The trip meter's four drums run on this axle, and a knob on its left end zeroes them. Distances are from the outer face of the frame's left wall, positive to the right.

- Walls: 0 to 1.5 mm and 47.25 to 48.75 mm. Each has a 3.1 mm slot, entered sideways. The left wall locates the axle endways.
- Threaded on from the right: a 4.2 mm end spring whose seat is at 4.6 mm, drums with 3.1 mm bores, a gear, and a 2.3 mm E-clip at 44.45 mm.
- Each drum's pawl, of 0.4 mm wire, rests on the axle at 9.95, 16.45, 22.95 and 29.45 mm. Forward turning moves the axle's underside away from the gauge's centre. It must catch the pawls' ends in line and slip past them while counting.
- A 5 mm wide leaf presses from below, between −8 and −3 mm. It must drop in at zero and bar reverse turning.
- Knob: 5.1 mm socket with a flat 1.95 mm from the axis, from −12.25 to −18.25 mm, held by an M2 screw.
- Torque is at most 100 N mm.

20,000 a year.

The knob needs a stout end and the drums a slim one. The axle is therefore 5 mm at the left and 3 mm under the drums, cold extruded from boron bolt steel wire. Only the details are then cut, and zinc protects it.

A 3 mm neck between two shoulders, 1.7 mm apart, locates it on the left wall. The second shoulder belongs to a collar whose far side seats the spring.

A groove 0.4 mm deep runs from 7.75 to 46.75 mm. Its wall catches all four pawls in line. Its floor, 1.1 mm from the axis, lies below the clip's groove at 1.15 mm, so pawls slide past that during assembly. The tapered right end lifts them on. The largest circle left beside the groove is 2.6 mm, where 100 N mm gives 16 × 100 / (π × 2.6³) = 29 MPa.

A 7 mm notch in the thick end takes the leaf. It has a wall on one side, which bars reverse turning, and is open on the other. A flat and an M2 thread hold the knob.

The part in FreeCAD (millimetres):

```python
"""Trip axle. The wall of its long notch picks up the pawls, and its floor leads them past the clip's groove.
At zero the click spring drops into the short one, parks it and bars the way back.
z runs to the right along the axle, with the outer face of the frame's left wall at z = -19.75; x points down, y toward the gauge's centre."""

from math import radians, tan
import FreeCAD as App
import Part
from FreeCAD import Vector

KNOB_X = -32
CLICK_T = 0.5
CLICK_W = 5
CLICK_BEND = 2
CLICK_FLOOR = 1.6
CLICK_WALL = 0.5
FRAME_T = 1.5
LEFT_X = -18.25
RIGHT_X = 27.5
GEAR_L = 13.5
GEAR_HUB = 0.3
END_PLAY = 0.1
TRIP_DRUMS, TRIP_PITCH = 4, 6.5
AXLE_D = 3
PLATE_T = 0.7
HUB_GAP = PLATE_T / 2
FACE_GAP = 0.5
RING_DEPTH = 1.7
NOTCH_FLOOR = 1.1
NOTCH_WALL = 0.3
HEAD_D = 5
HEAD_FLAT = 1.9
KNOB_SEAT = 6
END_SPRING_L = 2.5
CLIP_D, CLIP_T = 2.3, 0.6  # E-clip DIN 6799
TRIP_XS = [TRIP_PITCH * (TRIP_DRUMS / 2 - 1 - n) for n in range(TRIP_DRUMS)]  # tenths first
TRIP_GEAR_X = TRIP_XS[0] + TRIP_PITCH - FACE_GAP - RING_DEPTH + END_PLAY
TRIP_CLIP_X = TRIP_GEAR_X + GEAR_L + GEAR_HUB
TRIP_SPRING_X = TRIP_XS[-1] + HUB_GAP - END_SPRING_L
OUTSIDE_X = LEFT_X - FRAME_T


def turned(points):
    profile = Part.makePolygon([Vector(r, 0, z) for r, z in [*points, points[0]]])
    return Part.Face(profile).revolve(Vector(0, 0, 0), Vector(0, 0, 1), 360)


def drill_point(d):
    return d / 2 / tan(radians(59))


AXLE_END_X, HEAD_END_X = RIGHT_X + FRAME_T + 1.8, KNOB_X - KNOB_SEAT
COLLAR_X, NECK_X = LEFT_X + END_PLAY, OUTSIDE_X - END_PLAY


def shank_edge(spring_x, clip_x):
    """From the collar that seats the end spring. The point lifts the pawls as the drums are threaded on."""
    r = AXLE_D / 2
    groove = [(r, clip_x - 0.05), (CLIP_D / 2, clip_x - 0.05), (CLIP_D / 2, clip_x + CLIP_T), (r, clip_x + CLIP_T)]
    return [(HEAD_D / 2, spring_x), (r, spring_x), *groove, (r, AXLE_END_X - 1.6), (0.6, AXLE_END_X), (0, AXLE_END_X)]


COLLAR_EDGE = [(AXLE_D / 2, COLLAR_X), (HEAD_D / 2, COLLAR_X)]
TRIP_END_EDGE = [(0, HEAD_END_X), (HEAD_D / 2 - 0.5, HEAD_END_X), (HEAD_D / 2, HEAD_END_X + 0.8)]
NOTCH_CUTTER, TAP_DEPTH, TAP_DRILL, TAP_DRILL_DEPTH = 1.5, 6, 1.6, 7.5
CLICK_BEND_X = OUTSIDE_X - CLICK_T - CLICK_BEND
CLICK_XS = (CLICK_BEND_X - CLICK_T - CLICK_W, CLICK_BEND_X - CLICK_T)
NOTCHES = [((CLICK_XS[0] - 1, CLICK_XS[1] + 1), CLICK_FLOOR, CLICK_WALL, 1), ((TRIP_XS[-1] + 1, RIGHT_X - 0.5), NOTCH_FLOOR, NOTCH_WALL, -1)]

axle = turned([*TRIP_END_EDGE, (HEAD_D / 2, NECK_X), (AXLE_D / 2, NECK_X), *COLLAR_EDGE, *shank_edge(TRIP_SPRING_X, TRIP_CLIP_X)])
for (start, end), floor, wall, side in NOTCHES:
    y = side * (HEAD_D / 2 - wall) - HEAD_D / 2
    notch = Part.makeBox(AXLE_D, HEAD_D, end - start, Vector(floor, y, start))
    corners = [e for e in notch.Edges if abs(e.tangentAt(e.FirstParameter).x) > 0.9]
    axle = axle.cut(notch.makeFillet(NOTCH_CUTTER / 2, corners))

flat = Part.makeBox(1, HEAD_D, KNOB_SEAT + 0.5, Vector(HEAD_FLAT, -HEAD_D / 2, HEAD_END_X))
axle = axle.cut(flat)

# tapped M2
tap = turned([(0, 0), (1, 0), (1, TAP_DEPTH), (TAP_DRILL / 2, TAP_DEPTH), (TAP_DRILL / 2, TAP_DRILL_DEPTH), (0, TAP_DRILL_DEPTH + drill_point(TAP_DRILL))])
axle = axle.cut(tap.translated(Vector(0, 0, HEAD_END_X)))

result = axle.removeSplitter()
Part.show(result)
```
